- Front cover of a humanoid robot's right shin. It hides a post and cables, and bears only knocks.
- Datum: x forward from the side seam, y left from the post's axis, z up from the floor. The leg's outer side is -y.
- Rear half: meets it at x = 0. There the leg is 192 mm wide about y = -5 at z = 400, and 154 wide about y = 0 at z = 520.
- Boot below: 186 mm wide about y = 4 up to z = 420. Its front is at x = 115 at z = 360, and at 70 at z = 420. It closes in to a top at z = 472.
- Knee above: a drum of 100 mm diameter, 104 wide, axis at x = -10, z = 636.
- A mounting block is bonded inside at z = 539 to 557.
- 15 a year; a tool may cost EUR 2,000.

This is a light, curved cover in full view, and the tool money allows only a simple one-sided tool. I thermoform it in ABS with a 3 mm wall, then rout the edges and paint it.

The half draws off its tool forward, so its sides close in by 1.5 degrees from the seam. The front swells to about 104 mm at z = 400 and slims to 74 at z = 560, which carries it over the boot's instep.

The hem follows the boot. On the outer side it hangs to z = 342, and across the front it runs at 403. On the inner side the boot reaches y = 97 while the shin's surface is at 91, so a level hem would cut into the boot. There the hem climbs to z = 472, level with the boot's top.

At the knee the edge dips in a wide curve to about z = 594, between two rounded peaks that rise to about 617 in front of the drum.

The model, in CadQuery:

```python
"""Right shin front."""

import math
import cadquery as cq

WALL = 3  # thermoformed shells
DRAFT = 1.5  # degrees, on thermoformed shells
BOND = 0.15
TRIM = BOND / 2  # a formed half ends so far short of its seam; boots, shins, pelvis and torso are parted at their sides
BOOT_TOP = 472
SHIN = [(325, 112, 115, 104, 2.5, 2.6, 7), (400, 102, 104, 96, 2.9, 2.6, 5), (445, 97, 96, 91, 3.4, 2.6, 4), (478, 91, 90, 84, 2.6, 2.5, 2), (520, 86, 82, 77, 2.3, 2.5, 0), (560, 81, 74, 71, 2.3, 2.5, 0),
        (634, 72, 58, 60, 2.4, 2.5, 0)]
SHIN_Z, SHIN_HEM_Z, SHIN_PEAK, SHIN_DIP_Z = 342, 403, (46, 620), 578
SHIN_RISER = (-54, -79)  # inside the leg the hem climbs onto the boot


def even(rows, count):
    """Rows at even steps, on curves that pass through the given ones and never overshoot them."""
    steps = [math.hypot(b[0] - a[0], 0.6 * max(abs(v - u) for u, v in zip(a[1:4], b[1:4]))) for a, b in zip(rows, rows[1:])]
    rates = [[(v - u) / h for u, v in zip(a, b)] for a, b, h in zip(rows, rows[1:], steps)]
    slopes = [rates[0], *([2 * p * q / (p + q) if p * q > 0 else 0 for p, q in zip(a, b)] for a, b in zip(rates, rates[1:])), rates[-1]]
    out = []
    for i in range(count):
        s, k = i * sum(steps) / (count - 1), 0
        while k < len(steps) - 1 and s > steps[k]:
            s, k = s - steps[k], k + 1
        t, h = s / steps[k], steps[k]
        out.append([(1 + 2 * t) * (1 - t) ** 2 * a + t * (1 - t) ** 2 * h * p + t * t * (3 - 2 * t) * b + t * t * (t - 1) * h * q for a, b, p, q in zip(rows[k], rows[k + 1], slopes[k], slopes[k + 1])])
    return out


def spot(row, angle):
    """The point of a row's outline in that direction, in degrees from the front."""
    z, back, front, half, n_back, n_front, y = row
    c, s = math.cos(math.radians(angle)), math.sin(math.radians(angle))
    depth, n = (front, n_front) if c > 0 else (back, n_back)
    k = (abs(c) ** n + abs(s) ** n) ** (-1 / n)
    return cq.Vector(depth * c * k, y + (half - depth * abs(c) * k * math.tan(math.radians(DRAFT))) * s * k, z)


def outward(below, row, above, angle):
    return (spot(row, angle + 0.1) - spot(row, angle - 0.1)).cross(spot(above, angle) - spot(below, angle)).normalized()


def skin(rows, wall=0, count=24, skirt=12):
    """A smooth solid along z through the front of the rows, less a wall, run on past the seam by skirt."""
    rows, wires = even(rows, count), []
    slope = math.tan(math.radians(DRAFT))
    start, end = cq.Vector(1, slope, 0), cq.Vector(1, -slope, 0)
    for i, row in enumerate(rows):
        below, above, points = rows[max(i - 1, 0)], rows[min(i + 1, count - 1)], []
        for a in range(-90, 91, 9):
            p = spot(row, a) - outward(below, row, above, a) * wall
            x = 0 if abs(a) == 90 else p.x
            z = row[0] if i in (0, count - 1) else p.z
            points.append(cq.Vector(x, p.y, z))
        tangents = [start * (points[1] - points[0]).Length, end * -(points[-1] - points[-2]).Length]
        arc = cq.Edge.makeSpline(points, tangents=tangents, parameters=list(range(len(points))), scale=False)
        past = [points[-1], points[-1] - end * (skirt + wall), points[0] - start * (skirt + wall), points[0]]
        wires.append(cq.Wire.assembleEdges([arc, *cq.Wire.makePolygon(past).Edges()]))
    return cq.Workplane(obj=cq.Solid.makeLoft(wires))


def shin_trim():
    """What stays of a left shin's front half, seen along x: its hem runs round the boot, its top round the knee."""
    foot = (SHIN_PEAK[0] + 44, SHIN_PEAK[1] - 50)
    y, z = SHIN_PEAK
    corners = [(130, SHIN_Z), (105, SHIN_Z, 3), (90, SHIN_HEM_Z, 12), (SHIN_RISER[0], SHIN_HEM_Z, 20), (SHIN_RISER[1], BOOT_TOP, 12), (-130, BOOT_TOP),
               (-130, foot[1]), (-foot[0], foot[1]), (-y, z, 6), (0, SHIN_DIP_Z, 45), (y, z, 6), foot, (130, foot[1])]
    length = 150
    trim = cq.Workplane("YZ", origin=(TRIM, 0, 0)).polyline([c[:2] for c in corners]).close().extrude(length)
    for u, v, radius in [c for c in corners if len(c) == 3]:
        trim = trim.edges(cq.selectors.NearestToPointSelector((TRIM + length / 2, u, v))).fillet(radius)
    return trim


result = shin_trim().intersect(skin(SHIN)).cut(skin(SHIN, WALL)).mirror("XZ")
```
